- Red handle of a wall-mounted isolator: turned a quarter turn by hand, shows its position by a pointer, and is padlocked in OFF.
- Datum: the cover's face, on the axis. Room ahead of it: 50 mm.
- Driver: a 12 mm round end from 5 to 30 mm ahead, with flats 4.5 mm from the axis at the left, top and bottom in OFF. Round and flats narrow by 0.6° a side toward the end, where the flats are 4.24 mm from the axis. A 2.2 mm tapping screw, head 4.2, enters its end.
- Fixed yellow ring: at least 59.6 mm inside, 65 outside, top at 18 mm, floor at 3 mm. Its three windows, 8.5 x 8.4, are centred 10.3 ahead. Two run horizontally, 16.25 above the axis, at two and ten o'clock; one runs vertically at six. Two M3 screws, 41 mm apart and level with the axis, hold the ring's plate, their heads flush with the floor.
- Shackles of 4 to 8 mm must pass in OFF, pointer at nine o'clock, and in no other position.
- Torque: 1.5 N m in use, 4.5 N m when forced.
- Water jets, -25 to +40 °C; 10,000 a year.

A shackle must pass through ring and handle and come out again at the front. The handle is therefore an open cup inside the ring, with a grip bar across it. It is moulded in red PA6-GF30, with three side cores for the windows.

The cup is 59 mm across with a 2.2 mm wall. Its rim reaches out over the ring to 65 mm. The bar runs parallel to the upper windows and is at most 17.2 mm wide, so an 8 mm shackle clears it by about 4 mm, and the ramps at its middle by about 2 mm. Its pointed end shows the position, and its crown is 35 mm from the cover.

The bar is hollow to keep its walls near 2.2 mm. From 18 mm up, the hollow closes round the driver in a socket with three flats, which fits one way only. At 4.5 N m two flats carry the load, each on half its width, which is 3.8 mm in the socket, with a lever of two thirds of that: 4500 / (2 x 2.53) = 890 N each, and 890 / (3.8 x 12) = 19.5 MPa on average. The screw's head sits in a recess in the crown.

The part in build123d (millimetres):

```python
"""Handle."""

from math import radians, sin
from build123d import *

DRAFT = 0.6
ROOT_R = 0.5
UP = (Align.CENTER, Align.CENTER, Align.MIN)
RING_R = 32.5
WINDOW_W, WINDOW_H, WINDOW_Z, WINDOW_Y = 8.5, 8.4, 10.3, RING_R * sin(radians(30))
WINDOWS = [(0, WINDOW_Y), (180, -WINDOW_Y), (270, 0)]  # at two, ten and six o'clock: the way each opens, and its offset
PLATE_SCREW_PITCH = 41
CUP_R, CUP_WALL, CUP_BOTTOM, CUP_FLOOR = 29.5, 2.2, 3.3, 5.3
RIM_R, RIM_BOTTOM, RIM_TOP = 32.5, 18.5, 24
BAR_PLAN = [(-15, 0), (-6.3, -8.6), (31, -7.4), (31, 7.4), (-6.3, 8.6)]
BAR_CROWN, BAR_DRAFT = [(-16, 34.8), (10, 32.2), (32, 21.5)], 5
EYE_D, EYE_H, EYE_HOLE = 7.5, 0.8, 4
RAMP = [(CUP_BOTTOM, 11, 24), (19, 10.5, 12.5)]  # height, length, width
DRIVER_NECK = 12
DRIVER_SQUARE = 9
DRIVER_SHOULDER = 5
SOCKET_Z = 18
DRIVER_TOP = 30
HANDLE_SCREW_SEAT = 32


def between(x0, x1, y0, y1):
    return [(x0, y0), (x1, y0), (x1, y1), (x0, y1)]


def shackle_window(angle, aside, length=17):
    """An opening for a padlock's shackle of 4 to 8; those of handle and ring line up in OFF only."""
    with BuildPart() as window:
        with BuildSketch(Plane.YZ.offset(RING_R / 2)), Locations((aside, WINDOW_Z)):
            RectangleRounded(WINDOW_W, WINDOW_H, 1)
        extrude(amount=length, taper=-DRAFT)
    return window.part.rotate(Axis.Z, angle)


def pointer_bar(inset):
    """The bar of the handle, or with an inset the hollow under it."""
    with BuildPart() as bar:
        with BuildSketch(Plane.XY.offset(CUP_BOTTOM)):
            Polygon(BAR_PLAN)
            if inset:
                offset(amount=-inset, kind=Kind.INTERSECTION)
        extrude(amount=35, taper=BAR_DRAFT)
        with BuildSketch(Plane.XZ):
            with BuildLine():
                crown = ThreePointArc([(x, z - inset) for x, z in BAR_CROWN])
                Polyline(crown @ 1, (BAR_CROWN[-1][0], 0), (BAR_CROWN[0][0], 0), crown @ 0)
            make_face()
        extrude(amount=CUP_R, both=True, mode=Mode.INTERSECT)
        if not inset:
            fillet(faces().filter_by(GeomType.CYLINDER).edges().sort_by(Axis.X)[:-1], 1)
        for z, length, width in RAMP:  # a ramp at each side of the hub
            with BuildSketch(Plane.XY.offset(z)):
                Rectangle(length - 2 * inset, width - 2 * inset)
        loft(ruled=True)
        tail = CUP_R - (CUP_WALL + inset) / 2
        Cone(tail + 0.4, tail - 0.2, 40, rotation=(0, 0, 180), align=UP, mode=Mode.INTERSECT)
    return bar.part


inside, flat = CUP_R - CUP_WALL, DRIVER_SQUARE / 2 + 0.03
with BuildPart() as hollow:
    add(pointer_bar(CUP_WALL))
    with BuildSketch(Plane.XY.offset(SOCKET_Z)):
        Polygon(between(-flat - CUP_WALL, DRIVER_NECK / 2 + CUP_WALL, -CUP_R / 2, CUP_R / 2))
    extrude(amount=20, taper=-DRAFT, mode=Mode.SUBTRACT)
    with BuildSketch(Plane.XY.offset(DRIVER_SHOULDER)):  # fits the driver's three flats one way only
        Polygon(between(-flat, DRIVER_NECK / 2, -flat, flat))
    extrude(amount=DRIVER_TOP - DRIVER_SHOULDER, taper=DRAFT)
with BuildPart() as handle:
    with BuildSketch(Plane.XZ):
        Polygon((0, CUP_BOTTOM), (CUP_R - 0.2, CUP_BOTTOM), (CUP_R, RIM_TOP - 2.6), (RIM_R - 1.6, RIM_TOP - 2.6), (RIM_R - 1.5, RIM_BOTTOM),
                (RIM_R, RIM_BOTTOM), (RIM_R - 0.1, RIM_TOP), (inside + 0.1, RIM_TOP), (inside - 0.2, CUP_FLOOR), (0, CUP_FLOOR))
        fillet(vertices().sort_by_distance((RIM_R, RIM_TOP))[0], 2)
        fillet(vertices().sort_by_distance((inside, RIM_TOP))[0], 0.6)
    revolve()
    add(pointer_bar(0))
    fillet(edges().filter_by_position(Axis.Z, CUP_FLOOR - 0.01, CUP_FLOOR + 0.01), ROOT_R)
    add(hollow.part, mode=Mode.SUBTRACT)
    with Locations((0, 0, HANDLE_SCREW_SEAT)):
        Hole(1.25)
        Cone(2.4, 2.5, 5, align=UP, mode=Mode.SUBTRACT)
    with Locations((-PLATE_SCREW_PITCH / 2, 0, CUP_FLOOR)):  # eye in the floor, ahead of the pointer
        Cylinder(EYE_D / 2, EYE_H, align=UP)
        Hole(EYE_HOLE / 2)
    add([shackle_window(*window) for window in WINDOWS], mode=Mode.SUBTRACT)

result = handle.part
```
